- Carries a switch handle's torque through the end wall to a driver plate, and is the pivot for a sprung cam and a lever. 1,500 a year; indoor, greased.
- Positions in mm along the axis, inward from the end wall's main outer face:
  - handle: -11.7 to -7.7, held by an M8 bolt and washer
  - wall: -4 to -2, hole 20.3
  - driver: 11 to 15
  - loose washer: 15 to 17.5, bore 13
  - cam: 17.5 to 21.5, bore 12, turns freely
  - lever: 21.8 to 25.8, bore 12, turns freely
  - frame plate: 37 to 43, bore 12.2
- Handle and driver have the same keyed hole: a 20.3 mm circle with four flats 15.3 mm across.
- Shaft and lever must not slide out.
- Loads: 200 N at 222 mm, or 44.4 N m, between handle and driver; 1,110 N across the axis at 23.2, from the cam's spring; 850 N outward from the handle's disc spring.

Handle and driver must turn together while cam and lever run free, so the shaft has two squared lengths and a plain journal. I turn it from C45 in two set-ups, mill the squares and plate it with zinc.

A 26 mm collar from -2 to 11 is wider than the wall's hole, so the shaft can't be pulled out. Its inner end seats the driver. A 20 mm round runs in the wall.

Both squares are 15 mm across flats. The outer one ends 0.2 mm inside the handle, so the M8 bolt clamps the handle and not the shaft's end. Counting only the 15 mm circle within the flats, less the 8 mm thread, torsion is 44,400 / 609 = 73 MPa.

The journal is 11.9 mm and ends in the frame, so the cam's load has support on both sides. A groove at 26, 9 mm in diameter, takes a clip that keeps the lever on. It is the weakest place in bending: the frame carries 679 N, and 679 x 13.75 / 71.6 = 130 MPa.

CAD program (build123d, mm):

```python
"""Handle shaft. z runs inward from the end wall's main outer face."""

from build123d import *

WALL = 2
PLATE = 4
EMBOSS = 4
KEY, KEY_FLATS, JOURNAL, COLLAR = 20, 15, 12, 26
HANDLE_X = -7.7
DRIVER_X = 11
LEVER_X = 21.8
SHAFT_END = 42.5
SHAFT_TIP, DRIVER_SEAT, THREAD_DEPTH, DRILL_DEPTH = HANDLE_X - PLATE + 0.2, DRIVER_X + PLATE - 0.1, 17, 21
CLIP_X = LEVER_X + PLATE + 0.2
CLIP_GROOVE = 9
CLIP_WIDTH = 1.1
CUT, COMMON = Mode.SUBTRACT, Mode.INTERSECT
UP = (Align.CENTER, Align.CENTER, Align.MIN)


def discs(diameter, *centres, mode=Mode.ADD):
    with Locations(*centres or [(0, 0)]):
        Circle(diameter / 2, mode=mode)


def holes(diameter, *centres):
    discs(diameter, *centres, mode=CUT)


def square(play=0.0, angle=0, mode=Mode.ADD):
    with BuildSketch() as shape:
        Circle((KEY + play) / 2)
        Rectangle(KEY_FLATS + play, KEY_FLATS + play, rotation=angle, mode=COMMON)
    add(shape.sketch, mode=mode)


def clip_groove(z):
    """For DIN 6799."""
    with BuildSketch(Plane.XY.offset(z)) as ring:
        discs(KEY)
        holes(CLIP_GROOVE)
    extrude(ring.sketch, amount=CLIP_WIDTH + 0.05, mode=CUT)


with BuildPart() as shaft:
    for diameter, start, end in ((KEY, HANDLE_X, 0), (COLLAR, WALL - EMBOSS, DRIVER_X), (JOURNAL - 0.1, 0, SHAFT_END)):
        with Locations((0, 0, start)):
            Cylinder(diameter / 2, end - start, align=UP)
    chamfer(edges().group_by(Axis.Z)[-1], 1)
    with BuildSketch(Plane.XY.offset(SHAFT_TIP)):
        square()
    extrude(amount=DRIVER_SEAT - SHAFT_TIP)
    clip_groove(CLIP_X)
    with Locations((0, 0, SHAFT_TIP)):
        Cylinder(8 / 2, THREAD_DEPTH, align=UP, mode=CUT)
        Cylinder(6.8 / 2, DRILL_DEPTH, align=UP, mode=CUT)

result = shaft.part
```
